- **Job:** open trough for fibre patch cords above racks. Cords are laid in from above. It is 1,219 mm long, sawn shorter on site, and must still take its fittings.
- **Datum:** centre plane and top of the rims.
- **Brackets, couplers:** M6 T-head screws, head 18 x 10 x 4 mm, underneath at ±88 mm; one more on each side, 25.5 mm down. Each pulls 250 N.
- **Coupler:** takes the flat floor and walls in a 4 mm gap.
- **Cover:** snaps from outside over round rims, 5 mm across, 255 mm over both.
- **Loads:** 360 N spread over the floor, held at the ends, sagging at most 10 mm; 20 N sideways at a rim, moving 2 mm.
- **Room:** 310 x 130 mm outside; at least 21,200 mm² clear inside; under 4 kg.
- **Surroundings:** indoors, 50 °C, UL 94 V-0, no earth bonding, yellow even at cuts.
- **Quantity:** 20,000 a year.

A trough that can be sawn anywhere needs the same section everywhere, so I extrude it in rigid PVC with 30% glass fibre by weight, yellow throughout. PVC is self-extinguishing and needs no earthing.

Four outward slots replace drilled holes. Their 12.5 mm mouths hold the 18 mm heads, and their 19 mm cavities stop the 20.6 mm diagonal from turning. Ribs keep each head within a 5 mm groove behind the lips.

The floor is 3.5 mm thick and keeps 0.5 mm of play in the coupler. The walls are 3.2 mm, lean out 1 degree, and meet the floor in 13 mm inside radii where cords cannot wedge. The 5 mm rims are flush inside and stand 1.8 mm proud outside for the cover.

In plain PVC the rim target would be missed: I estimate 3.7 mm at 20 N when cool. A floor of 4.3 mm, already too thick for the coupler's 4 mm gap, would still leave nearly 3 mm, because the walls bend too.

Plain PVC would miss the sag limit as well, because it creeps. The floor would sag about 6 mm when first loaded with 360 N. Under years of load the stiffness of PVC falls from about 2,800 MPa to 1,500 MPa, or to 1,000 MPa at 50 °C, and the 6 mm would grow to between 11 and 17 mm.

A 5 mm floor and walls 10 mm lower would cure the sag, but that floor can't enter the coupler, and the side slots would miss the holes in couplers and brackets. The stiffness therefore comes from the glass.

Such PVC reaches about 9,500 MPa along its fibres. Extrusion lines them up lengthwise, but the floor and walls bend mostly across, where I can expect only about half of that. I order at least 5,000 MPa across the trough when cool. If it creeps in proportion to plain PVC, about 1,790 MPa is left after years at 50 °C, and the floor sags 6 x 2,800 / 1,790 = 9.4 mm. At 1.63 g/cm³ the trough weighs 3.9 kg, with 24,200 mm² clear inside.

At 50 °C PVC is about a fifth softer even under a brief push. The 5,000 MPa becomes 4,000 MPa, and the rim moves 3.7 x 2,800 / 4,000 = 2.6 mm, so the 2 mm target is still missed. Meeting it would take 6,500 MPa across, more than I can expect from 30% glass.

The sag has little to spare either, and makers usually quote only the stiffness along the fibres. Strips cut across a trial floor must therefore be bent to check the 5,000 MPa, and a trial length must be pushed with 20 N at 50 °C, before the trough is released.

The glass also makes the trough more brittle, so it chips more easily when sawn or dropped. Sawing needs dust extraction, and cut edges must be smoothed before cords are laid over them.

The part in FreeCAD (millimetres):

```python
"""Channel. z = 0 is the underside of the bottom rails; the brief's datum, the top of the rims, is at z = HEIGHT."""

import FreeCAD as App
import Part
from FreeCAD import Vector
from math import cos, radians, sin, sqrt, tan

LENGTH = 1219.2
WIDTH = 277.9           # over the side rails
HEIGHT = 116.9          # from the bottom rails to the top of the beads
FLOOR = 3.5             # fits the coupler's 4 gap; keeps the sag limit only in glass-filled PVC
WALL = 3.2
LEAN = 1                # degrees; each wall leans outward
CORNER_R = 13           # inside, between floor and wall
BEAD_D = 5              # flush inside; a cover snaps over it outside
SLOT_W = 25             # over both rails
SLOT_H = 13.5
RAIL = 3
MOUTH = 12.5            # between the lips, and between the ribs
LIP = 3.3
HEAD_GROOVE = 5         # takes the screw's head, between lip and rib
RIB = 2.5
SLOT_PITCH = 176        # between the bottom slots
SLOT_DROP = 25.5        # from the top of the bead to the middle of a side slot
TIP_R = 1               # outer corner of a rail
EDGE_R = 0.5            # lips, ribs, grooves and roots
FLOOR_Z = SLOT_H + FLOOR
BEAD_Z = HEIGHT - BEAD_D / 2
SLOT_X = WIDTH / 2 - SLOT_H * cos(radians(LEAN)) - SLOT_W / 2 * sin(radians(LEAN))
SLOT_Z = HEIGHT - SLOT_DROP


def on_wall(z, depth=0):
    """The point at height z, so deep under the wall's outer face."""
    return SLOT_X + (z - SLOT_Z) * tan(radians(LEAN)) - depth, z


def at_end(point):
    """A point of the section, placed at the channel's end."""
    return Vector(point[0], -LENGTH / 2, point[1])


def along(shape, points):
    """Selects the lengthwise edges through points of the section."""
    middles = [Vector(x, 0, z) for x, z in points]
    return [e for e in shape.Edges if any((e.CenterOfMass - m).Length < 0.01 for m in middles)]


def slot_rails():
    """The two F-shaped rails of a T-slot, and under z = 0 the strip of wall that they grow from."""
    cavity = SLOT_W - 2 * RAIL
    root_groove = SLOT_H - LIP - HEAD_GROOVE - RIB
    # Mouth and grooves leave a lip and a rib on each rail
    half = [
        (SLOT_W / 2 + RAIL, -WALL / 2),
        (SLOT_W / 2 + RAIL, 0),
        (SLOT_W / 2, 0),
        (SLOT_W / 2, SLOT_H),
        (MOUTH / 2, SLOT_H),
        (MOUTH / 2, SLOT_H - LIP),
        (cavity / 2, SLOT_H - LIP),
        (cavity / 2, root_groove + RIB),
        (MOUTH / 2, root_groove + RIB),
        (MOUTH / 2, root_groove),
        (cavity / 2, root_groove),
        (cavity / 2, 0),
    ]
    section = half + [(-x, z) for x, z in reversed(half)]
    outline = Part.makePolygon([at_end(p) for p in section + section[:1]])
    rails = Part.Face(outline).extrude(Vector(0, LENGTH, 0))
    # Lips, ribs and grooves
    inner = [p for p in section if abs(p[0]) < cavity / 2 + 0.01]
    rails = rails.makeFillet(EDGE_R, along(rails, inner))
    # Roots
    rails = rails.makeFillet(EDGE_R, along(rails, [(-SLOT_W / 2, 0), (SLOT_W / 2, 0)]))
    # Outer corners
    return rails.makeFillet(TIP_R, along(rails, [(-SLOT_W / 2, SLOT_H), (SLOT_W / 2, SLOT_H)]))


slot = slot_rails()

# Half the floor and one wall, with the rim bead on top
outer_corner, inner_corner = on_wall(SLOT_H), on_wall(FLOOR_Z, WALL)
bead_depth = WALL - BEAD_D / 2
bead_x = on_wall(BEAD_Z, bead_depth)[0]
lean = radians(LEAN)
# Where the bead meets the wall's outer face
neck_drop = bead_depth * sin(lean) + sqrt((BEAD_D / 2) ** 2 - (bead_depth * cos(lean)) ** 2)
neck = on_wall(BEAD_Z - neck_drop * cos(lean))
bead_end = on_wall(BEAD_Z, WALL)

sides = Part.makePolygon([
    at_end(p) for p in (bead_end, inner_corner, (0, FLOOR_Z), (0, SLOT_H), outer_corner, neck)
])
bead = Part.Arc(at_end(neck), at_end((bead_x, HEIGHT)), at_end(bead_end)).toShape()
channel = Part.Face(Part.Wire(sides.Edges + [bead])).extrude(Vector(0, LENGTH, 0))
channel = channel.makeFillet(CORNER_R + WALL, along(channel, [outer_corner]))
channel = channel.makeFillet(CORNER_R, along(channel, [inner_corner]))
channel = channel.makeFillet(EDGE_R, along(channel, [neck]))

# Bottom slot and side slot
origin, y_axis = Vector(0, 0, 0), Vector(0, 1, 0)
bottom_slot = slot.rotated(origin, y_axis, 180).translated(Vector(SLOT_PITCH / 2, 0, SLOT_H))
side_slot = slot.rotated(origin, y_axis, 90 + LEAN).translated(Vector(SLOT_X, 0, SLOT_Z))
channel = channel.fuse(bottom_slot).fuse(side_slot).removeSplitter()

result = channel.fuse(channel.mirror(origin, Vector(1, 0, 0))).removeSplitter()
Part.show(result)
```
